A robot's elbow needs an end stop on each side, just past its working range of ±141°. Datum: the peg's seat on the cast aluminium lower arm.

- The seat is a Ø13 recess, 1 mm deep, round a reamed Ø8 hole that runs 50 mm down through the arm.
- The hole stands 64.9 mm from the elbow axis, at 155.4° from straight ahead.
- A lug under the upper arm, 14.4 mm wide and pointing straight ahead, swings against the peg. Its underside is 7 mm above the seat; the upper arm's floor is 18 mm above it.
- Contact must come 2 to 4° past the range.
- Moves by hand or at teaching speed must leave no mark. In a runaway of 13 J the peg must give way before either casting does, and be replaceable.
- Visible, indoors. 1,600 a year.

The peg is a fuse, so its shank is sized to bend. C45 is turned from bar with a head 11 mm high, which overlaps the lug by 4 mm and stays 7 mm under the upper arm. The head is Ø12 in the recess and Ø10 above it, where it carries a glued polyurethane sleeve, Ø13 outside and 10 mm long, flush with its top. Contact comes at 155.4° − asin(13.7 / 64.9) = 143.2°, 2.2° past the range. The steel behind the sleeve would meet the lug at 144.6°, 3.6° past.

The lug pushes about 9 mm above the seat. A Ø8 shank with a yield strength near 500 MPa bends fully at (8³ / 6) × 500 / 9, about 4.7 kN, and takes up 13 J in some 3 mm. That is a hand sum, to be proved by a crash test. The Ø10 part of the head is nearly twice as strong, so the shank still bends first.

The sleeve is there for the need for no marks. Teaching speed is 250 mm/s at the tool, against some 2,100 in the runaway, so it brings 13 × (250 / 2,100)² = 0.18 J. Bare steel would stop that within about 0.1 mm, with 1.8 kN on average, enough to chip the paint and dent the lug. The sleeve is of 95 Shore A, with a stiffness near 90 MPa in so thin a layer, and needs about 0.7 mm of its 1.5 mm wall. The lug then bears on some 4 × 6 mm of it, squeezed by 31% on average, with 90 × 0.31 × 24 = 670 N; as the force climbs from nothing, that takes up 0.4 × 670 N × 0.7 mm = 0.19 J. The pressure, 28 MPa on average and 42 in the middle, is far below what dents cast aluminium. This too is a hand sum, so the crash test starts with a knock at teaching speed.

The shank is 0.04 mm oversize for a press fit, 20 mm long, with a slim taper to start it. The through hole lets a drift knock a bent peg out from below. Only the head's top is painted; the rest is masked, since paint would spoil the fit and the sleeve's bond. A new peg comes with a new sleeve.

CAD program (OpenSCAD, mm):

```openscad
// Stop peg. Its top is painted like the arm; z = 0 lies on its seat.

$fn = 96;

LEAD_IN = 0.5;
PEG_D = 12;  // in the recess
PEG_CORE = 10;  // above it, in a glued polyurethane sleeve, 13 outside and 10 long
PEG_H = 10;
PEG_SHANK = 8;
PEG_SHANK_L = 20;
PEG_GRIP = 0.04;
PEG_SEAT = 1;

shank = (PEG_SHANK + PEG_GRIP) / 2;
r = PEG_D / 2;
core = PEG_CORE / 2;
low = -PEG_SHANK_L;
top = PEG_SEAT + PEG_H;
c = LEAD_IN;

module peg() {
    rotate_extrude()
        polygon([
            [0, low],
            [shank - c, low],
            [shank, low + 3 * c],
            [shank, 0],
            [r, 0],
            [r, PEG_SEAT],
            [core, PEG_SEAT],
            [core, top - c],
            [core - c, top],
            [0, top]
        ]);
}

peg();
```
